This part is the straight gas passage of a laboratory vacuum pipe, between two end flanges of stainless steel 304. Taking the first flange's shoulder as zero, the second shoulder faces it at 312.6 mm; each shoulder has a 15.85 mm hole that the passage must continue without a step, and lies at the bottom of a socket 18.9 mm across (+/-0.015 mm) and 0.7 mm deep, with a 0.1 mm corner radius. The part must centre each flange within 0.05 mm and make a permanent, helium-tight joint with it, closed on the bore side. Clamps at the ends pass at most 20 mm. It carries 6 bar inside, or 350 N at mid-length between supports 320 mm apart, and sees vacuum, isopropanol and baking at 120 C; 1,000 are needed a year.

The 15.85 mm bore and the 20 mm limit point to stock 3/4 inch tube, 19.05 mm outside with a 1.6 mm wall. In 304 it can be welded to a like flange without filler, and it stands the bake and the solvent bare. With hinged ends, 350 N gives 350 x 320 / 4 = 28,000 N mm, or 79 MPa on a modulus of 353 mm3, against a yield of 205 MPa.

The tube is sawn over length and faced to 312.6 mm, with flat ends because a weld without filler bridges no real gap. At 19.05 mm it would not enter the sockets, so each end is turned to an 18.85 mm pilot. Held to +/-0.015 mm, it centres within 0.04 mm. The pilot is 0.8 mm long, 0.1 mm more than the socket's depth, so the end face seats before the full diameter arrives. It runs out to full diameter over another 0.2 mm. A 0.1 mm deburr clears the socket's corner radius.

The model, in build123d:

```python
"""Tube. Straight tube with faced and turned ends, along z from 0."""

from build123d import *

LENGTH = 320  # seal face to seal face
RECESS_DEPTH = 2.5
SOCKET_D = 18.9  # under the tube's lower limit, so that every pilot cleans up
SOCKET_PLAY = 0.05  # socket and pilot each hold +-0.015
PILOT_L = 0.8  # ends just outside the socket
PILOT_RUNOUT = 0.2
WELD_W = 2  # the bead in the bore, centred on the seam and half as deep as wide
WELD_MARGIN = 0.2  # unmelted lip between the bead and the floor of the recess for the centering ring, in each flange's seal face
TUBE_D = 19.05
TUBE_WALL = 1.6  # the stock wall next to 0.065 inch
TUBE_DEBURR = 0.1  # also clears the corner of the socket
LIP_T = WELD_W / 2 + WELD_MARGIN
SHOULDER_Z = RECESS_DEPTH + LIP_T
PILOT_D = SOCKET_D - SOCKET_PLAY
TUBE_BORE = TUBE_D - 2 * TUBE_WALL
TUBE_L = LENGTH - 2 * SHOULDER_Z

with BuildPart() as tube:
    with BuildSketch():
        Circle(TUBE_D / 2)
        Circle(TUBE_BORE / 2, mode=Mode.SUBTRACT)
    extrude(amount=TUBE_L)
    # Pilot at each end
    with BuildSketch(Plane.XZ):
        Polygon((PILOT_D / 2, 0), (TUBE_D / 2, 0), (TUBE_D / 2, PILOT_L + PILOT_RUNOUT), (PILOT_D / 2, PILOT_L), align=None)
    skim = revolve(axis=Axis.Z, mode=Mode.SUBTRACT)
    mirror(skim, about=Plane.XY.offset(TUBE_L / 2), mode=Mode.SUBTRACT)
    chamfer(tube.faces().filter_by(Plane.XY).edges(), TUBE_DEBURR)

result = tube.part
```
